We need the sole of a left prosthetic foot. It ties toe and heel springs together and carries 2,350 N of pull between them when the user runs, with little stretch.

Datum: the ball's contact with the floor, on the centreline.
- Two toe tips, 5 mm thick, slope up rearward at 13.3 degrees. Their top edges are 49 mm ahead and 13.1 mm high. Each spans 4.7 to 17.5 mm from the centreline, widening to 20 mm at 24 mm back, plus a cap 2 mm long in front and 1 mm thick on top.
- The heel spring ends 136 mm behind, 33 mm wide and 4.5 mm thick, its underside 4.5 mm high. From 10 to 28 mm ahead of its end it widens to 40 mm, and from 14 mm ahead its underside rises forward at 18 degrees. Its cap adds 2 mm behind and 1.2 mm on top. A bead 1.4 mm high crosses the cap's top, 4.8 mm ahead of its rear face.
- Heel contact is 132 mm behind.
- The shell's toe web, 8 mm wide, lies 20 mm inward of the centreline and ends 62 mm ahead.

The forefoot halves move separately. The heel must stay in if tension is lost. Salt water; 2,000 a year.

The sole works as a tie, so it needs a hard grade: 75 Shore D polyurethane, about 700 MPa. It must be the polyether type, since water breaks the polyester type down. It is 5 mm thick in the arch. Beside the slot the waist has 46 × 5 mm, so 2,350 N gives 10 MPa and 1.5 % of stretch while both halves pull alike. On uneven ground one half, 23 × 5 mm, may take it all: 20 MPa and 2.9 %, still under half of the 45 MPa or so at which such a grade tears.

Injection moulding forms the pockets in one shot, and 2,000 a year carry the tool. The toe pockets open and widen rearward, so slides can draw out. Each pocket ends 0.6 mm short of its cap, which keeps the sole taut. The heel end snaps under a 3.5 mm lip with a 30 degree lead-in; a lifter forms it. A slack sole could let the cap slip those 3.5 mm forward and out, so the cap is also bonded in with elastic polyurethane adhesive. Radii in the pockets' end corners ease the stress there.

A 4 mm slot runs from the toes to 38 mm behind the ball contact and lets the halves move apart. The notch beside the big toe is about 10.5 mm wide at the web's end. The underside arches 6.5 mm between ball and heel.

The model, in CadQuery:

```python
"""Base spring: the sole.

X points to the outer side of the foot, Y to the heel, Z up. The ball touches the floor at Y -88, not at the origin.
"""

import cadquery as cq
from math import acos, cos, degrees, radians, sin, tan

SLOPE = 11.5  # front part of the heel spring
TOE_SLOPE = 13.3  # top of the forefoot spring
ATTACHMENT_T = 6.5
FILM_T = 0.25
INSTEP = cq.Location((0, -70.5, 21.5), (SLOPE, 0, 0))  # over the heel spring's front end, by the thickness of what lies between
JOINT = INSTEP * cq.Location((0, 0, -FILM_T - ATTACHMENT_T))  # top of the heel spring's front end
TOE = cq.Location((0, -137, 13.1), (TOE_SLOPE, 0, 0))  # top edge of the toe tips
LEAF_W = 40
TIP_T = 5
TIP_TAPER = [(24, LEAF_W / 2), (0, 17.5)]  # from the tips, half width
TOE_GAP = 9.4
HEEL_T, HEEL_END_T, HEEL_END, HEEL_SEAT = 5.5, 4.5, 48, 4.5
HEEL_ARCH_R = 100  # radius of the heel spring's underside in the arch
HEEL_TAPER = [(-28, LEAF_W / 2), (-10, 16.5)]  # from that end, half width: it leaves room for thick cheeks on the sole
BALL_Y, ARCH = -88, 6.5
BALL_R, ARCH_R, HEEL_R = 285, 135, 130
SOLE_T, TOES_T, SOLE_EDGE = 5, 6.8, 1.4
DRAFT = 1
SLOT_W, SLOT_END = 4, -50
SOLE_OUTLINE = [
    (SLOT_W / 2, -171, 2.6), (31.5, -148, 48), (27.5, -98, 150), (23.5, -66, 150), (29.5, 15, 300), (28, 42, 50),
    (25.5, 60.5, 10), (0, 62.5, 100), (-25.5, 60.5, 10), (-28, 42, 50), (-29.5, 15, 300), (-25, -68, 120),
    (-41.5, -140, 130), (-38, -170, 3.5), (-27.5, -170, 3.5), (-25.5, -147, 4), (-15.5, -148, 4), (-10.5, -170.5, 3),
    (-SLOT_W / 2, -170.5, 3),
]
HUMP_Z, HUMP_DRAFT, HUMP_ROUND, HUMP_BLEND = 6, 20, 4.5, 3
HUMP_OUTLINE = [(21.5, -146, 12), (26.8, -122, 40), (26, -85, 12), (-28, -85, 12), (-29, -122, 40), (-24, -146, 12)]  # at HUMP_Z
HUMP_TOP = cq.Location((0, -114, 22.8), (4.5, 0, 0))
SCOOP_TOP, SCOOP_FOOT, SCOOP_R = (-118, 28), (-105, 4), 14  # rear face of the toe pockets
CUP_Z, CUP_DRAFT, CUP_ROUND, CUP_BLEND = 4, 20, 2.5, 1
CUP_OUTLINE = [(25, -20, 0), (27.8, 18, 200), (26.6, 42, 50), (24, 58.5, 9)]  # outer half, at CUP_Z
CUP_PROFILE = [(-25, 9.5, 0), (22, 12.3, 100), (47, 15.7, 12), (65, 12, 0)]
HEEL_CATCH, HEEL_LIP_LAND, HEEL_LIP_LEAD = 3.5, 1, 30  # the lip over the heel cap, its nose, and the angle of its lead-in; its underside has only the draft
SEAT_Y = 26  # from here to its end the heel spring lies on a seat of its own shape
RIB_W, RIB_L, RIB_H, RIB_Y, RIB_PITCH, RIB_COUNT = 2.5, 20, 1.3, 18, 9, 4
PAD_Y, PAD_D, PAD_H = -41, 12, 1  # under the slot's end
TOE_SEAT_L, TOE_FLOOR = 15, [(-112, 7.5, 6), (-90, 5.8, 0)]
POCKET_PLAY = 0.2
POCKET_CORNER, POCKET_ROOT, POCKET_EAVE = 2, 1.4, 0.8  # radii round each pocket's end wall: in plan, at the floor and at the roof
PRELOAD = 0.6  # each pocket ends so much short of its cap, which keeps the sole taut
TOE_CAP_NOSE = 2
TOE_CAP_T = 1
HEEL_CAP_NOSE, HEEL_CAP_T, HEEL_CAP_Y = 2, 1.2, 42
HEEL_WALL_Y = HEEL_END + HEEL_CAP_NOSE - PRELOAD
HEEL_LIP_Y = HEEL_WALL_Y - HEEL_CATCH
HEEL_ROOF = HEEL_SEAT + HEEL_END_T + HEEL_CAP_T
ROOF_DRAFT = 1.5
BALL_TURN = degrees(acos(1 - ARCH / (BALL_R + ARCH_R)))
HEEL_TURN = degrees(acos(1 - ARCH / (HEEL_R + ARCH_R)))
ACROSS = 50  # reaches past both sides of the foot


def side(frame, y, z):
    """A point of a frame, in the foot's side view."""
    return (frame * cq.Location((0, y, z))).toTuple()[0][1:]


def outline(corners):
    """A sketch with corners (u, v, radius); a radius of 0 stays sharp."""
    face = cq.Face.makeFromWires(cq.Wire.makePolygon([c[:2] for c in corners], close=True))
    for u, v, radius in corners:
        if radius:
            corner = cq.selectors.NearestToPointSelector((u, v, 0)).filter(face.Vertices())
            face = face.fillet2D(radius, corner)
    return cq.Sketch().face(face.outerWire())


def both_sides(half):
    """Corners of one half, followed by their mirror images."""
    return half + [(-x, y, radius) for x, y, radius in reversed(half)]


HEEL_UNDERSIDE = [(*side(JOINT, 0, -HEEL_T), 0), (*side(JOINT, 54.5, -HEEL_T), HEEL_ARCH_R), (34, HEEL_SEAT, 38), (HEEL_END, HEEL_SEAT, 0)]


def tip_half_width(y):
    (full_y, full), (_, narrow) = TIP_TAPER
    return narrow + (full - narrow) * y / full_y


def sole_line(height):
    """The line that runs at a height over the sole's underside, from beyond the toes to beyond the heel.

    It is given by its start, then the middle and the end of each arc.
    """
    ball_r = BALL_R - height
    arcs = [(ball_r, -19, BALL_TURN), (-ARCH_R - height, BALL_TURN, -HEEL_TURN), (HEEL_R - height, -HEEL_TURN, 12)]  # radius, slope at both ends
    points = [(BALL_Y - ball_r * sin(radians(19)), BALL_R - ball_r * cos(radians(19)))]
    for radius, start, end in arcs:
        y, z = points[-1]
        for slope in ((start + end) / 2, end):
            points.append((
                y + radius * (sin(radians(slope)) - sin(radians(start))),
                z + radius * (cos(radians(start)) - cos(radians(slope))),
            ))
    return points


def sole_band(low, high):
    """What lies between two heights over the sole's underside."""
    lower, upper = sole_line(low), sole_line(high)[::-1]
    band = cq.Workplane("YZ", origin=(-ACROSS, 0, 0)).moveTo(*lower[0])
    for middle, end in zip(lower[1::2], lower[2::2]):
        band = band.threePointArc(middle, end)
    band = band.lineTo(*upper[0])
    for middle, end in zip(upper[1::2], upper[2::2]):
        band = band.threePointArc(middle, end)
    return band.close().extrude(2 * ACROSS)


def across(corners):
    """A side view, extruded past both sides of the foot."""
    return cq.Workplane("YZ", origin=(-ACROSS, 0, 0)).placeSketch(outline(corners)).extrude(2 * ACROSS)


def above(corners):
    """All that lies over a line of corners in the side view."""
    return across([*corners, (corners[-1][0], ACROSS, 0), (corners[0][0], ACROSS, 0)])


def drafted(corners, z, height, angle):
    """A counterclockwise plan raised from z, with walls that lean inward."""
    inset = height * tan(radians(angle))
    top = []
    for before, (x, y, radius), after in zip([corners[-1], *corners], corners, [*corners[1:], corners[0]]):
        corner = cq.Vector(x, y)
        arriving = (corner - cq.Vector(*before[:2])).normalized()
        leaving = (cq.Vector(*after[:2]) - corner).normalized()
        turn = arriving.cross(leaving).z
        moved = corner + (leaving - arriving) * (inset / turn)
        top.append((moved.x, moved.y, radius and radius - (inset if turn > 0 else -inset)))
    return (
        cq.Workplane("XY", origin=(0, 0, z))
        .placeSketch(outline(corners), outline(top).moved(cq.Location((0, 0, height))))
        .loft(ruled=True)
    )


def sole_prism():
    """The sole's plan with its slot, drafted upward."""
    slot_end = [(-SLOT_W / 2, SLOT_END, SLOT_W / 2 - 0.1), (SLOT_W / 2, SLOT_END, SLOT_W / 2 - 0.1)]
    return drafted(SOLE_OUTLINE + slot_end, -1, 30, DRAFT)


def toe_hump():
    """The swelling that holds both toe pockets."""
    over = cq.Workplane(cq.Plane(HUMP_TOP)).rect(2 * ACROSS, 2 * ACROSS).extrude(ACROSS)
    return drafted(HUMP_OUTLINE, HUMP_Z, 19, HUMP_DRAFT).cut(over).faces(">Z").edges().fillet(HUMP_ROUND)


def heel_cup():
    """The horseshoe round the heel spring's end, whose cheeks sink into the arch."""
    cup = drafted(both_sides(CUP_OUTLINE), CUP_Z, 14, CUP_DRAFT).cut(above(CUP_PROFILE))
    crest = edges_between(cup, lambda face: face.normalAt().z > 0.8)
    return crest.filter(lambda edge: edge.Center().y > CUP_OUTLINE[0][1] + 1).fillet(CUP_ROUND)


def scoop():
    """What is taken off the thick sole behind the toe pockets."""
    return (
        across([(*SCOOP_TOP, 0), (*SCOOP_FOOT, 0), (80, SCOOP_FOOT[1], 0), (80, SCOOP_TOP[1], 0)])
        .cut(under_sole(SOLE_T))
        .edges(cq.selectors.NearestToPointSelector((0, *SCOOP_FOOT)))
        .fillet(SCOOP_R)
    )


def toe_roof(y):
    """A point of the toe pockets' roof, in the toes' frame."""
    return y, TOE_CAP_T + (y + TOE_CAP_NOSE) * tan(radians(ROOF_DRAFT))


def toe_pocket(length=45):
    """The outer toe pocket. It widens toward the rear, where its core draws out."""
    front, full_y = PRELOAD - TOE_CAP_NOSE, TIP_TAPER[0][0]
    inner, flare = TOE_GAP / 2 - POCKET_PLAY, tan(radians(DRAFT))
    plan = [(inner + POCKET_PLAY / 2, front, POCKET_ROOT), (tip_half_width(front) + POCKET_PLAY, front, POCKET_CORNER), (LEAF_W / 2 + POCKET_PLAY, full_y, 0),
            (LEAF_W / 2 + POCKET_PLAY + (length - full_y) * flare, length, 0), (inner - length * flare / 2, length, 0)]
    section = [(*side(TOE, *toe_roof(length + 5)), 0), (*side(TOE, *toe_roof(front)), POCKET_EAVE), (*side(TOE, front, -TIP_T), POCKET_ROOT),
               (*side(TOE, TOE_SEAT_L, -TIP_T), 3), *TOE_FLOOR]
    prism = cq.Workplane(cq.Plane(TOE * cq.Location((0, 0, -20)))).placeSketch(outline(plan)).extrude(40)
    return across(section).intersect(prism)


def heel_roof(y):
    """A point of the lip's underside, which has just the draft that its core needs."""
    return y, HEEL_ROOF + (HEEL_WALL_Y - y) * tan(radians(DRAFT))


def heel_room(back=HEEL_WALL_Y, corner=POCKET_CORNER):
    """All that lies between the cheeks, as far as back. It widens toward the front and upward."""
    (full_y, full), (narrow_y, narrow) = ((HEEL_END + z, width + POCKET_PLAY) for z, width in HEEL_TAPER)
    flare = tan(radians(DRAFT))
    half = [(full + 0.8, -30, 0), (full + 0.2, full_y, 30), (narrow + (HEEL_WALL_Y - narrow_y) * flare, narrow_y, 15), (narrow + (HEEL_WALL_Y - back) * flare, back, corner)]
    return drafted(both_sides(half), CUP_Z, 20, -DRAFT)


def heel_pocket():
    """The room over the seat and under the lip. The seat lies low, so that the heel cap pulls close to the sole's own line."""
    knee, top = HEEL_ROOF + HEEL_LIP_LAND, HEEL_UNDERSIDE[1][1]
    ramp_top = HEEL_LIP_Y + (top - knee) * tan(radians(HEEL_LIP_LEAD))
    # the lip's front, which leads the heel cap in and blends into the cheeks
    chute = across([(SEAT_Y, top, 0), (SEAT_Y, HEEL_ROOF - 1, 0), (HEEL_LIP_Y, HEEL_ROOF - 1, 0), (HEEL_LIP_Y, knee, 2), (ramp_top, top, 0)])
    chute = chute.intersect(heel_room(ramp_top + 1, 0))
    blends = edges_between(chute, lambda face: face.normalAt().y > 0.8)
    chute = blends.filter(lambda edge: abs(edge.Center().x) > 1).fillet(POCKET_CORNER)
    section = [(*HEEL_UNDERSIDE[1][:2], 0), HEEL_UNDERSIDE[2], (HEEL_WALL_Y, HEEL_SEAT, POCKET_ROOT), (*heel_roof(HEEL_WALL_Y), 0), (*heel_roof(HEEL_CAP_Y - 2), 0), (HEEL_CAP_Y - 2, top, 0)]
    pocket = across(section).intersect(heel_room())
    roof = pocket.faces().filter(lambda face: face.normalAt().z > 0.9).faces(">Y")
    return roof.edges("not <Y").fillet(POCKET_EAVE).union(chute)


def edges_between(part, belongs):
    """The edges where the faces that belong meet the others."""
    edges = [edge for face in part.faces().vals() if belongs(face) for edge in face.Edges()]
    return part.newObject([edge for edge in edges if sum(edge.isSame(other) for other in edges) == 1])


def foot_line(part):
    """The edges where a swelling meets the sole, before that is cut to its outline."""
    return edges_between(part, lambda face: face.BoundingBox().xmax > ACROSS - 1 or face.BoundingBox().xmin < 1 - ACROSS)


def under_sole(height):
    """All that lies under a height over the sole's underside."""
    return sole_band(-10, height)


def ribs():
    return (
        cq.Workplane("XY", origin=(0, RIB_Y, 0))
        .rarray(RIB_PITCH, 1, RIB_COUNT, 1)
        .slot2D(RIB_L, RIB_W, 90)
        .extrude(15)
        .intersect(sole_band(SOLE_T - 1, SOLE_T + RIB_H))
    )


# Sole, thick at the toes, with the hump blended in and scooped out behind
base = sole_band(0, TOES_T).union(toe_hump())
base = foot_line(base).fillet(HUMP_BLEND).cut(scoop())

# Heel cup, blended in
base = base.union(heel_cup().cut(under_sole(SOLE_T / 2)))
base = foot_line(base).filter(lambda edge: edge.Center().y > SLOT_END).fillet(CUP_BLEND)

# Outline with three toes and the slot, rounded all round
base = base.intersect(sole_prism())
base = edges_between(base, lambda face: abs(face.normalAt().z - radians(DRAFT)) < 1e-4).fillet(SOLE_EDGE)

# Pockets
base = base.cut(toe_pocket()).cut(toe_pocket().mirror("YZ"))
behind = cq.Workplane("XZ", origin=(0, SEAT_Y, 0)).rect(2 * ACROSS, 2 * ACROSS).extrude(-ACROSS)
base = base.cut(heel_room().cut(behind).cut(under_sole(SOLE_T)))

# Ribs that run into the heel spring's seat, the pocket over it, and the pad under the slot's end
base = base.union(ribs()).cut(heel_pocket())
pad_place = cq.Location(
    (0, PAD_Y, BALL_R - (BALL_R**2 - (PAD_Y - BALL_Y) ** 2) ** 0.5),
    (degrees((PAD_Y - BALL_Y) / BALL_R), 0, 0),
)
pad = cq.Solid.makeCone(PAD_D / 2 - 3 * PAD_H, PAD_D / 2 + 3 * PAD_H, 2 * PAD_H, cq.Vector(0, 0, -PAD_H))
base = base.union(cq.Workplane(obj=pad.moved(pad_place)))

result = base
```
